- Two upright posts on a travelling carriage guide a lifting fork, so that its air cylinders needn't resist tilting.
- Heights are from the carriage's underside. The carriage is 16 mm thick and can be bored to suit.
- The fork slides on each post with two PTFE-lined bushes, bore 30 mm, length 20 mm. With the fork down they sit at 20 to 40 mm and 110 to 130 mm; the fork rises 75 mm.
- The carriage returns with the fork down. The posts then pass under the rims of large rotors on the measuring spindle, whose undersides are at 210 mm.
- Rotors weigh 15 kg, or up to 45 kg after a change of tooling. Worst load: a single 45 kg rotor 480 mm from the cylinders' line. That is 212 N·m, or 106 N·m for each post.
- Motion: 150 mm/s, up and down once every 30 s, with some dry steel dust from drilling.
- 24 a year.

What the bushes need is a hard, smooth, straight surface over their whole travel. I turn the post from C45, induction harden it to 55 HRC so that dust doesn't score it, and grind it.

It has one diameter from end to end, 29.96 mm. That gives 0.04 mm of play in the bushes, and the same ground surface is pressed into the carriage, whose hole is bored 0.04 mm smaller. No shoulder or thread is needed.

The length is 208 mm, so the post passes 2 mm under the rotors. With the fork up, the upper bush ends at 205 mm, so it still bears over its full length below the 1.5 mm chamfer that leads the bushes on. The foot has a 1 mm chamfer for pressing in.

The loads are mild. The bushes' centres are 90 mm apart, so each takes 106 / 0.09 = 1,180 N, or 2 MPa on 30 x 20 mm. Bending gives 106,000 / 2,640 = 40 MPa.

CAD program (build123d, mm):

```python
"""Lift post. z = 0 is the deck over which the carriage runs; the carriage's underside, and the post's foot, are at z = 30."""

from collections import namedtuple
from build123d import *

DECK = 820  # top of the deck above the floor
LINE_Z = 1060
Chamfer = namedtuple("Chamfer", "size")
C1 = Chamfer(1)
C15 = Chamfer(1.5)


def outline(*corners):
    """A sketch through corners (u, v), (u, v, radius) or (u, v, chamfer)."""
    with BuildSketch() as sketch:
        Polygon(*[corner[:2] for corner in corners], align=None)
        for u, v, edge in (corner for corner in corners if len(corner) == 3):
            vertex = sketch.vertices().sort_by_distance((u, v, 0))[0]
            if isinstance(edge, Chamfer):
                chamfer(vertex, edge.size)
            else:
                fillet(vertex, edge)
    return sketch.sketch


def turned(*corners, mode=Mode.ADD):
    """Revolves corners (diameter, z), with a radius or chamfer as a third value, about z."""
    revolve(Plane.XZ * outline(*[(corner[0] / 2, *corner[1:]) for corner in corners]), Axis.Z, mode=mode)


SEAT_Z = LINE_Z - DECK
RUNNER_H = 30
LIFT_POST_TOP = SEAT_Z - 2
LIFT_BUSH = (30, 34, 20)
LIFT_POST_D = LIFT_BUSH[0] - 0.04

with BuildPart() as post:
    turned((0, RUNNER_H), (LIFT_POST_D, RUNNER_H, C1), (LIFT_POST_D, LIFT_POST_TOP, C15), (0, LIFT_POST_TOP))

result = post.part
```
